A hood protects the connector at the end of an actuator's lead and is handled whenever the unit is plugged in. Distances run from its open mouth.

- Plug: body 16 × 9 × 12 with a latch 2.5 high on one broad side; front face at 17, so that the joint lies protected.
- The plug has a flange 19.7 × 9, from 23 to 26, by which it can be held.
- The mating half enters through the mouth.
- Two 4.5 mm cables, touching, one above the other, leave at the back.
- It is pushed over the finished plug from the cable end and must be removable without tools.
- Dry indoor air; 3,000 a year.

A soft TPE sleeve can stretch over the plug's flange and snap round it, so it needs no screws or clips. Inner ribs hook it there.

The mouth is 22 × 24.4 with a 1 mm wall, which leaves a 20 × 22.4 opening for the mating half and the latch. The sides taper slightly inwards. At the plug's flange the room is about 19.5 wide, so the 19.7 flange spreads it by only some 0.2 mm. Alone, that does not hold the hood: the flange is 9 high in a room about 22 high, so each flat side wall just bows out by 0.1. At a modulus of 10 N/mm², with 20 mm of its length bending, a wall presses with less than 0.1 N, while parting the connector takes several newtons. A hand that pulls on a hood with plain walls draws it off the plug.

So each side wall has two square inner ribs, 1.2 deep and 9 high, from 21.3 to 22.8 and from 26.2 to 27.7, with the flange between them. They leave 17.1 for the 16 wide body, and fingers on the sides keep them hooked on the flange. A pull of 10 N shears the roots of the two front ribs with 10 / (2 × 1.5 × 9) = 0.37 N/mm², which TPE bears easily. To pass the flange, each side must bow out by (19.7 - 17.1) / 2 = 1.3. Fingers that press the top and bottom together do that, both to fit the hood and, once the connector is parted, to take it off. The mating half must end short of 21.3 or be no wider than 17 there.

From 30 mm the box narrows to a round-ended neck, and the whole hood is 63 long. The neck's bore is 9.4 at the end, and two touching cables measure 9.0, so they just pass. The blends between box, taper and neck spread the bending, and the rear edge is rounded by 0.8.

Apart from the ribs, the inside only gets smaller from mouth to neck, so one long core forms it and draws out through the mouth. The ribs are undercuts of 1.2, which the soft walls let strip off the core once the outer mould is open.

The model, in CadQuery:

```python
"""Plug hood."""

import cadquery as cq

HOOD_WALL = 1
HOOD_SECTIONS = [(0, 22, 24.4, 1.6), (30, 21.4, 23.8, 2.4), (48, 12.4, 12.4, 6), (63, 11.4, 11.4, 5.5)]  # z, width, height, corner radius
HOOD_BLEND, HOOD_END_R = 3, 0.8
RIB_AT, RIB_L, RIB_H = (21.3, 26.2), 1.5, 9  # before and behind the plug's flange
RIB_ROOM, RIB_T = 17.1, 1.7  # between the tips; 1.2 stands proud of the wall, the rest is rooted in it


def hood_skin(inset=0):
    """The hood's outside, or the room so far inside it: box, taper and round-ended neck, blended into each other."""
    mix = lambda a, b, t: [p + (q - p) * t for p, q in zip(a, b)]
    runs, start = [], HOOD_SECTIONS[0]
    for before, knee, after in zip(HOOD_SECTIONS, HOOD_SECTIONS[1:], HOOD_SECTIONS[2:]):
        entry, leave = (mix(knee, other, HOOD_BLEND / abs(other[0] - knee[0])) for other in (before, after))
        runs += [[start, entry], [entry, mix(knee, mix(entry, leave, 0.5), 0.5), leave]]
        start = leave
    skin = cq.Workplane("XY")
    for run in runs + [[start, HOOD_SECTIONS[-1]]]:
        sections = [
            cq.Sketch()
            .rect(width - 2 * inset, height - 2 * inset)
            .vertices()
            .fillet(radius - inset)
            .moved(cq.Location(cq.Vector(0, 0, z)))
            for z, width, height, radius in run
        ]
        skin = skin.union(cq.Workplane("XY").placeSketch(*sections).loft())
    if not inset:
        skin = skin.faces(">Z").edges().fillet(HOOD_END_R)
    return skin


hood = hood_skin().cut(hood_skin(HOOD_WALL))
for z in RIB_AT:
    hood = hood.union(
        cq.Workplane("XY", origin=(0, 0, z))
        .rarray(RIB_ROOM + RIB_T, 1, 2, 1)
        .box(RIB_T, RIB_H, RIB_L, centered=(True, True, False))
    )

result = hood
```
